Four of these per robot, 3200 a year, hold two 4 mm deck plates exactly 99 mm apart, face to face. Each plate has an 8 mm hole on the post's axis, and an M6 × 16 screw comes through it from the far side; the post must centre itself in both holes. Between the plates it passes through 22 mm holes in two plastic covers. It takes up to 300 N along its axis and 25 N across it, indoors in damp air, and a fitter must be able to keep it from turning as the screws are tightened.

The forces are small, so thread, shoulder and grip settle the size. The post is turned from 17 mm hexagon bar in 6061-T6 and anodised against damp. The hexagon gives a spanner its grip without milling. It measures 19.6 mm over the corners and passes the 22 mm holes with 1.2 mm to spare all round.

The shoulders are 99 mm apart and set the distance between the plates. A spigot of 7.96 mm at each end centres the post in its 8 mm hole. It is only 2.5 mm high, so the screw pulls the 4 mm plate against the shoulder before it could touch the spigot.

Each end is tapped M6, 18 mm deep in a hole 22 mm deep. The screw engages over 14.5 mm, more than twice its diameter. The corners are turned off at the ends, which leaves a clean round seat. At 300 N this seat sees about 2 MPa.

The part in CadQuery (millimetres):

```python
"""Waist post."""

import math
import cadquery as cq

PITCH = {3: 0.5, 4: 0.7, 5: 0.8, 6: 1, 12: 1.5, 27: 1.5}
POST_FLATS, POST_THREAD, POST_TAP, POST_DRILL, POST_CHAMFER = 17, 6, 18, 22, 0.4
WAIST_POST = 99
POST_SEAT = 8
POST_SPIGOT = (POST_SEAT - 0.04, 2.5)  # shorter than a plate is thick, so that the screw clamps the plate


def post(body, top=POST_SPIGOT):
    """A bar with a tapped spigot at each end; its lower shoulder is z = 0."""
    bar = body
    for end, (diameter, high) in ((">Z", top), ("<Z", POST_SPIGOT)):
        bar = (
            bar.faces(end).workplane().circle(diameter / 2).extrude(high)
            .faces(end).edges().chamfer(POST_CHAMFER)
            .faces(end).workplane().hole(POST_THREAD, POST_TAP)
            .faces(end).workplane().hole(POST_THREAD - PITCH[POST_THREAD], POST_DRILL)
        )
    return bar


length = WAIST_POST
top = POST_SPIGOT

face, run = POST_FLATS / 2 - POST_CHAMFER, 3
turned = (
    cq.Workplane("XZ")
    .polyline([(0, 0), (face, 0), (face + run, run), (face + run, length - run), (face, length), (0, length)])
    .close()
    .revolve(360, (0, 0, 0), (0, 1, 0))
)
bar = (
    cq.Workplane("XY")
    .polygon(6, POST_FLATS / math.cos(math.pi / 6))
    .extrude(length)
    .intersect(turned)  # corners turned off
)

result = post(bar, top)
```
